- Drives one rubber track of a snow machine; 1,000 wheels a year.
- Datum: wheel centre plane and axis.
- Track: 65 mm pitch, 12 pitches per turn, cord in the middle of a 12 mm carcass. Its inner drive bars are 14 high, 38 long at the foot and 26 at the top. Guide horns leave 30 mm free between them.
- Shaft: 25 mm, with an 8 x 7 x 32 key. Its shoulder is 18 mm inboard of the datum, its end 17 mm outboard, with an M8 thread for an end bolt and a 34 mm washer.
- Beyond 92 mm radius the wheel passes through a frame slot 34 mm wide.
- Torque: 57 N m rated, 92 peak, at 75 rpm.
- Ice, grit and salt water.

Twelve pitches of 65 mm put the cord at 124 mm radius, so the tooth tips reach 118 mm and touch the carcass. The teeth are 20 mm deep over 14 mm bars, which leaves 6 mm below for packed snow. At 22 mm wide they clear the guide horns by 4 mm a side.

Sand-cast A356-T6 suits this toothed shape, and the loads are mild. The worst place is the key: 92 N m / 12.5 mm = 7.4 kN on 3 x 24 mm, about 102 MPa. T6 yields at about 165 MPa, but the metal as cast at about 85, so the drawing must call for the heat treatment.

Casting sets the web. Metal reaches the 22 mm teeth from the hub, so the web is 16 mm, 0.73 of their thickness. Three 48 mm windows lighten it but narrow that path, so the tooth behind each needs a chill. Side faces have 2° draft from a middle parting.

The hub is 36 mm long, 1 mm past the shaft's end, so the end washer clamps the hub and not the shaft. Only the hub faces, bore and keyway are machined.

The model, in CadQuery:

```python
"""Sprocket."""

from math import atan2, cos, degrees, hypot, pi, radians, sin, sqrt
import cadquery as cq

DRAFT = 2
KEY_25 = (8, 4, 3.3)
TRACK_PITCH = 65
CARCASS_T = 12
SPROCKET_TEETH = 12
TOOTH_H, TOOTH_TIP, TOOTH_ROOT, TOOTH_W = 20, 13, 25, 22
WHEEL_WEB = 16  # the cast teeth are fed from the hub through this web
SPROCKET_HUB_D, SPROCKET_HUB_L, SPROCKET_BORE, WINDOW_D, WINDOW_R, WINDOWS = 56, 36, 25, 48, 64, 3


def polar(r, angle):
    return (r * cos(radians(angle)), r * sin(radians(angle)))


def spin(*profile):
    """Revolves a profile of (radius, z) corners about z."""
    return cq.Workplane("XZ").polyline(profile).close().revolve(360, (0, 0), (0, 1))


def keyway(bore, key, z0, z1):
    """A DIN 6885 keyway in a hub, toward +x."""
    width, _, depth = key
    length = bore / 2 + depth
    return cq.Workplane("XY", origin=(0, 0, z0)).center(length / 2, 0).rect(length, width).extrude(z1 - z0)


def pitch_radius(teeth):
    return teeth * TRACK_PITCH / 2 / pi


def toothed_half(teeth, hub_d, hub_l):
    """One side of a cast track wheel, from the parting up."""
    tip = pitch_radius(teeth) - CARCASS_T / 2
    root = tip - TOOTH_H
    flanks = [(root, -TOOTH_ROOT / 2), (sqrt(tip ** 2 - TOOTH_TIP ** 2 / 4), -TOOTH_TIP / 2)]
    flanks += [(x, -y) for x, y in flanks[::-1]]
    corners = [polar(hypot(x, y), 360 * k / teeth + degrees(atan2(y, x))) for k in range(teeth) for x, y in flanks]
    recess = spin(
        (0, WHEEL_WEB / 2), (root - 12, WHEEL_WEB / 2), (root - 8, TOOTH_W / 2 + 1), (0, TOOTH_W / 2 + 1)
    ).edges("<Z").fillet(3)
    hub = spin(
        (0, 0), (hub_d / 2 + 6, 0), (hub_d / 2 + 6, WHEEL_WEB / 2),
        (hub_d / 2 + 1, WHEEL_WEB / 2), (hub_d / 2, hub_l / 2), (0, hub_l / 2),
    ).edges("%CIRCLE").edges(cq.selectors.RadiusNthSelector(1)).fillet(4)
    return (
        cq.Workplane("XY")
        .polyline(corners).close()
        .extrude(TOOTH_W / 2, taper=DRAFT)
        .cut(recess)
        .union(hub)
    )


def sprocket_casting():
    half = toothed_half(SPROCKET_TEETH, SPROCKET_HUB_D, SPROCKET_HUB_L)
    centre = cq.Vector(WINDOW_R, 0, 0)
    boss = cq.Workplane(obj=cq.Solid.makeCone(WINDOW_D / 2 + 12, WINDOW_D / 2 + 8, TOOTH_W / 2, centre))
    window = cq.Workplane(obj=cq.Solid.makeCone(WINDOW_D / 2, WINDOW_D / 2 + 1, TOOTH_W, centre))
    rib = (
        cq.Workplane("XY")
        .center((WINDOW_R + 30) / 2, 0)
        .rect(WINDOW_R + 30, 10)
        .extrude(TOOTH_W / 2, taper=8)
    )
    for k in range(WINDOWS):
        angle = 360 * k / WINDOWS
        half = (
            half
            .union(boss.rotate((0, 0, 0), (0, 0, 1), angle))
            .cut(window.rotate((0, 0, 0), (0, 0, 1), angle))
            .union(rib.rotate((0, 0, 0), (0, 0, 1), angle + 180 / WINDOWS))
        )
    return half.mirror("XY", union=True)


def bore_profile(d, z0, z1, edge=0.5):
    return [(0, z0), (d / 2 + edge, z0), (d / 2, z0 + edge), (d / 2, z1 - edge), (d / 2 + edge, z1), (0, z1)]


result = (
    sprocket_casting()
    .cut(spin(*bore_profile(SPROCKET_BORE, -SPROCKET_HUB_L / 2, SPROCKET_HUB_L / 2)))
    .cut(keyway(SPROCKET_BORE, KEY_25, -SPROCKET_HUB_L, SPROCKET_HUB_L))
)
```
